- Lifts one corner of a 30 g quadcopter; turns clockwise seen from above.
- Datum: top face of the motor's boss, 2.6 mm across, on which the propeller seats. The 9 mm motor bell lies 0.6 below it.
- Shaft: 0.8 mm, plain, standing 4.0 mm above the datum. The propeller must come off and go on again by hand, without glue or screws.
- Guard ring round it: inner radius 16.4 mm, from 3.4 below to 3.4 above the datum. Tips must stay within that height.
- Thrust: at least 0.15 N at about 50,000 rpm; torque up to 1.2 mN·m. Unloaded, the motor reaches 76,000 rpm at 3.8 V.
- Crashes often, indoors.
- Polycarbonate does not fill walls under 1 mm in the shop's moulds.
- 6,000 a year.

Thin blades decide the material. Polycarbonate would need 1 mm walls, so I mould the propeller in nylon (PA6), with blades that measure, upright, 0.85 mm at the root, 0.75 near the tip and 0.35 at the edges. Thinner would waste less power but would not fill.

Four blades reach 31 mm across, which leaves about 1 mm to the guard. At 76,000 rpm an even blade pulls on its root with ½ρω²(R² − r²), about 8 MPa. The wider middle adds a little, still far below nylon's strength.

The hub is a 7 mm dome, hollow round a 2.8 mm tube, so no thick lump sinks or adds mass. Its bore is 0.86 mm, clear of the shaft except at three flats that stand 0.03 mm into it. They must hold 1.2 N·mm / 0.4 mm = 3 N at the shaft's surface. Flats crush locally, where a tight round bore would stretch the tube. A small lead-in finds the shaft.

The model, in CadQuery:

```python
"""Propeller CW."""

import math
import cadquery as cq

SHAFT_D = 0.8
PROP_D, BLADES, HUB_D, HUB_SHOULDER, HUB_H, HUB_WALL = 31, 4, 7, 4.3, 9, 1
PROP_TUBE_D, PROP_BORE, PROP_GRIP, PROP_LEAD = 2.8, 0.86, 0.03, 0.25  # three flats in the bore stand PROP_GRIP into the shaft
BLADE_EDGE = 0.35  # blades and edges are as thin as the shop's moulds fill
BLADE_ROWS = [(1.9, 1.6, 0.45, -1.7, 3.0, 0.15, 0.9), (3.5, 1.9, 0.45, -3.2, 3.7, 0.25, 0.85), (6, 2, 0.5, -4.0, 3.7, 0.35, 0.85),
              (8.5, 2, 0.55, -4.3, 3.5, 0.35, 0.8), (11, 2, 0.6, -3.6, 3.0, 0.3, 0.8), (13.5, 2, 0.65, -2.7, 2.5, 0.25, 0.75),
              (15.8, 2, 0.7, -1.8, 2.05, 0.2, 0.75)]


def blade_section(x, trail_y, trail_z, lead_y, lead_z, camber, thick):
    """A thin cambered section; it leads toward -y."""
    def face(side):
        return [(trail_y, trail_z + side * BLADE_EDGE / 2), ((trail_y + lead_y) / 2, (trail_z + lead_z) / 2 + camber + side * thick / 2),
                (lead_y, lead_z + side * BLADE_EDGE / 2)]
    upper, lower = face(1), face(-1)
    return cq.Workplane("YZ", origin=(x, 0, 0)).spline(upper).lineTo(*lower[2]).spline(lower[::-1]).close().val()


def propeller_bore(z0, z1):
    """Clear of the shaft but for three flats, which crush on it without stretching the hub."""
    flat = SHAFT_D / 2 - PROP_GRIP
    half_side = flat * math.sqrt(3)
    plane = cq.Workplane("XY", origin=(0, 0, z0))
    flats = plane.polyline([(2 * flat, 0), (-flat, half_side), (-flat, -half_side)]).close().extrude(z1 - z0)
    return plane.circle(PROP_BORE / 2).extrude(z1 - z0).intersect(flats)


def make_propeller_cw():
    bore = SHAFT_D - 4 * PROP_GRIP  # the section leaves stock for the bore
    sweep_ring = cq.Workplane("XY", origin=(0, 0, -1)).circle(PROP_D / 2).circle(HUB_D / 2 - HUB_WALL).extrude(HUB_H + 1)
    blade = cq.Workplane(obj=cq.Solid.makeLoft([blade_section(*row) for row in BLADE_ROWS])).intersect(sweep_ring)

    # a hollow dome round the tube that grips the shaft
    r, room = HUB_D / 2, HUB_D / 2 - HUB_WALL
    roof = HUB_H - 2 * HUB_WALL
    propeller = (
        cq.Workplane("XZ")
        .polyline([(bore / 2, HUB_H), (bore / 2, PROP_LEAD), (bore / 2 + PROP_LEAD, 0), (PROP_TUBE_D / 2 - 0.1, 0), (PROP_TUBE_D / 2, roof)])
        .bezier([(PROP_TUBE_D / 2, roof), (room - 0.5, roof), (room - 0.1, roof - 1.5), (room - 0.05, HUB_SHOULDER)])
        .polyline([(room - 0.05, HUB_SHOULDER), (room, 0), (r, 0), (r, HUB_SHOULDER)])
        .bezier([(r, HUB_SHOULDER), (r - 0.03, HUB_H - 2.1), (r - 1.3, HUB_H - 0.1), (bore / 2, HUB_H)])
        .close()
        .revolve(360, (0, 0, 0), (0, 1, 0))
    )
    for i in range(BLADES):
        propeller = propeller.union(blade.rotate((0, 0, 0), (0, 0, 1), i * 360 / BLADES))
    return propeller.cut(propeller_bore(0, HUB_H))


result = make_propeller_cw()
```
